This lever turns an air stroke into the swing that indexes a tape feeder, rocking up to 41° on a fixed 7.95 mm shaft five times a second. Seen from the side where its pegs stand, a 3.45 mm pin for the feed link and feed pawl passes through it 19.5 mm from the shaft's axis, a stop peg with a 3.00 mm tail sits on the same radius at 11 mm, and a shutter peg with a 2.00 mm tail sits at 13.5 mm, 160° anticlockwise from them. It runs in a 1.8 mm space between the wheel hub and a fixed plate, with a ratchet only 0.1 mm below the hub's end; the link pushes with up to 57 N, which the stop peg meets with about 98 N, and 3,000 are needed a year for a million cycles between inspections.

Everything the lever does lies in one plane, so it is a flat plate. It is laser-cut from 1.5 mm C45, which needs no tooling at 3,000 a year, then tumbled and blackened. In the 1.8 mm space it keeps 0.3 mm of play.

- **Pivots:** the 8.00 mm and 3.50 mm holes are reamed, for 0.05 mm of running clearance. The link's pin bears with 57 / (3.45 × 1.5) = 11 MPa.
- **Peg holes:** 3 mm and 2 mm, each countersunk 0.5 mm deep on the ratchet's side. The tails are spun flush into them, because a rivet head there would strike the ratchet.
- **Outline:** broad round the shaft and narrowing toward the pin. At the stop peg it is about 14 mm wide, where the bending is greatest: 57 × 8.5 = 485 N·mm, or about 10 MPa beside the hole. A short arm on the other side carries the lightly loaded shutter peg.

CAD program (build123d, mm):

```python
"""Swing lever."""

from build123d import *

STRIP = 1.5
O = Vector(0, 0)


def polar(radius, angle, about=O):
    return about + Vector(radius, 0).rotate(Axis.Z, angle)


SPROCKET = Vector(26.5, 38)
SHAFT_D = 8
PAWL_PIN = polar(19.5, -55, SPROCKET)
PAWL_PIN_D = 3.5
SHUTTER_PEG, PITCH_PEG = polar(13.5, 105, SPROCKET), polar(11, -55, SPROCKET)
PEG_TAILS, PEG_SINK = ((SHUTTER_PEG, 2), (PITCH_PEG, 3)), 0.5   # place and diameter; depth of the countersinks


def outline(*corners, about=O):
    """A polygon of (x, y), (x, y, radius) or (point, radius) corners, with its origin at about."""
    corners = [(c[0].X, c[0].Y, c[1]) if isinstance(c, tuple) and isinstance(c[0], Vector) else (*c, 0)[:3] for c in corners]
    corners = [(Vector(x, y) - about, radius) for x, y, radius in corners]
    with BuildSketch() as sketch:
        Polygon(*[point for point, _ in corners], align=None)
        for point, radius in corners:
            if radius:
                fillet(sketch.vertices().sort_by_distance(point)[0], radius)
    return sketch.sketch


def drill(diameter, *points, about=O):
    """Through holes along z."""
    with Locations(*[Vector(point) - about for point in points]):
        Hole(diameter / 2)


def sink(diameter, mouth, point):
    """A through hole along z, countersunk at z = 0."""
    with Locations(Plane(point, z_dir=(0, 0, -1))):
        CounterSinkHole(diameter / 2, mouth / 2, counter_sink_angle=90)


def on_wheel(radius, angle, corner=0):
    return polar(radius, angle, SPROCKET), corner


with BuildPart() as lever:
    extrude(outline(on_wheel(17.5, 117, 3), on_wheel(10, 170, 6), on_wheel(10, 235, 6), on_wheel(23, -63, 2.5), on_wheel(23, -47, 2.5), on_wheel(11, 0, 6),
                    on_wheel(9, 60, 4), on_wheel(17.5, 93, 3), about=SPROCKET), STRIP)
    drill(SHAFT_D, O)
    drill(PAWL_PIN_D, PAWL_PIN, about=SPROCKET)
    for place, tail in PEG_TAILS:
        sink(tail, tail + 2 * PEG_SINK, place - SPROCKET)

result = lever.part
```
